- Closes the opening through which air valves are plugged and adjusted; it comes off at each service.
- The opening is upright, 42 x 216 mm with 5 mm corners, in the flat back of a folded stainless cover.
- Datum: the opening's centre. Four M3 nuts sit in the sheet 14 mm to each side, 115 mm above and below.
- The back is flat for 57 mm of width. Another housing begins 16 mm above the opening, and the cover ends 16 mm below it.
- No pressure behind it, only drips and acid mist outside.
- 20 a year.

With no pressure to hold, a flat plate that overlaps the opening is enough. It is 54 x 242 mm with 3 mm corners, so it laps 6 mm at the sides and 13 mm at the ends.

The width keeps it on the flat of the cover, 1.5 mm clear of each bend. The height leaves 3 mm to the housing above. The ends lap more because the screws are there: their centres are 7 mm from the opening and 6 mm from the lid's edge.

I laser-cut it from 1.5 mm stainless 304, like the sheet it lies on, so the two don't corrode each other and neither needs paint. The holes are 3.6 mm, which gives the M3 screws 0.3 mm of play each way for nuts that sit a little off their places. The bends of the cover don't matter here, as all four nuts are in its flat back.

CAD program (OpenSCAD, mm):

```openscad
// Service lid.

$fn = 96;

eps = 0.01;

sheet = 1.5;  // stainless covers
cover_hole = 3.6;
service_z = 418;
service_top = 634;
service_lid_w = 54;
service_lap = 13;
service_pitch = 28;
service_h = service_top - service_z;
corner_r = 3;

module rounded_rectangle(w, h, r) {
    offset(r) square([w - 2 * r, h - 2 * r], center = true);
}

module service_screws() {
    for (a = [-1, 1], b = [-1, 1])
        translate([a * service_pitch / 2, b * (service_h + service_lap + 1) / 2, 0])
            children();
}

// Closes the long cover's back
difference() {
    linear_extrude(sheet)
        rounded_rectangle(service_lid_w, service_h + 2 * service_lap, corner_r);
    service_screws()
        translate([0, 0, -eps])
            cylinder(d = cover_hole, h = sheet + 2 * eps);
}
```
